Two battery packs ride above an electronics tray on a test rover and must slide out sideways by hand. Design what carries them. The datum is the middle of the tray's rim: x along the tray, y toward the rover's middle, z up.

- Tray: 143 x 47 mm, with screw posts at x ±68, y ±20.
- Packs, lying along x: 96 x 47 x 25 mm (225 g) and 106 x 34 x 24 mm (185 g), each on a 1 mm foam pad and held by a 16 mm strap round pack and carrier.
- They leave toward -y. A frame leg stands there at x -3 to 11, beyond y = -25.
- A rail crosses above at z = 32.
- A gear guard reaches out to y = 11.5 between x = 73 and 85.
- Knocks of 5 g. Four a year.

The leg decides the layout: one pack goes on each side of it, centred at x = -53 and 66, with 2 mm to spare as they slide past.

Height is short. A 3 mm floor, the pad and the taller pack make 29 mm of the 32 available. The screws are countersunk into the floor, so nothing catches a pack.

Each berth has 8 mm walls at its ends and inner corners, with 0.5 mm of play at each end, and is open toward -y. The walls are left out along the middle, which saves material and lets the strap pass. A notch in the floor's edge clears the gear guard by 1 mm.

The floor overhangs the tray by 32 mm at one end and 50 at the other. At 5 g the longer overhang carries about 4 N at 24 mm, which is 2 MPa in a section 34 x 3 mm. PA12 printed from powder takes that and needs no tool for four pieces.

The part in FreeCAD (millimetres):

```python
"""Battery shelf. z = 0 is the top of its floor, 3 above the tray's rim; TRAY_X and GUARD_X are measured along x from the rover's middle."""

import FreeCAD as App
import Part
from FreeCAD import Vector

CLEAR3 = 3.4
SINK3 = 6.8
MOUNT_FACE = 15
TRAY_X = -88
TRAY_SIZE = (143, 47, 28)
SHELF_T = 3
DRIVE_PACK = (96, 47, 25)
LOGIC_PACK = (106, 34, 24)
PACK_X = (-53, 66)
SHELF_SCREWS = [(x, y) for x in (-68, 68) for y in (-20, 20)]


def block(x, y, z):
    return Part.makeBox(x[1] - x[0], y[1] - y[0], z[1] - z[0], Vector(x[0], y[0], z[0]))


def span(half):
    return -half, half


GUARD_X = (-MOUNT_FACE + 0.2, -3)
PACKS = list(zip(PACK_X, (DRIVE_PACK, LOGIC_PACK)))
TRAY_HALF = TRAY_SIZE[1] / 2
PACK_STOP = 8

shelf = block(span(TRAY_SIZE[0] / 2), (-TRAY_HALF, TRAY_HALF + 2), (-SHELF_T, 0))
for x, (length, width, _) in PACKS:
    shelf = shelf.fuse(block((x - length / 2 - 2.5, x + length / 2 + 2.5), (-TRAY_HALF, width - TRAY_HALF + 2), (-SHELF_T, PACK_STOP)))
    shelf = shelf.cut(block((x - length / 2 - 0.5, x + length / 2 + 0.5), (-TRAY_HALF, width - TRAY_HALF), (0, PACK_STOP)))
    shelf = shelf.cut(block((x - length / 2 + 14, x + length / 2 - 14), (-TRAY_HALF, TRAY_HALF + 2), (0, PACK_STOP)))
    shelf = shelf.removeSplitter()
shelf = shelf.cut(block((GUARD_X[0] - TRAY_X - 1, GUARD_X[1] - TRAY_X + 1), (LOGIC_PACK[1] - TRAY_HALF, TRAY_HALF), (-SHELF_T, 0)))
for x, y in SHELF_SCREWS:
    shelf = shelf.cut(Part.makeCylinder(CLEAR3 / 2, SHELF_T, Vector(x, y, -SHELF_T)))
    shelf = shelf.cut(Part.makeCone(0, SINK3 / 2, SINK3 / 2, Vector(x, y, -SINK3 / 2)))

result = shelf.removeSplitter()
Part.show(result)
```
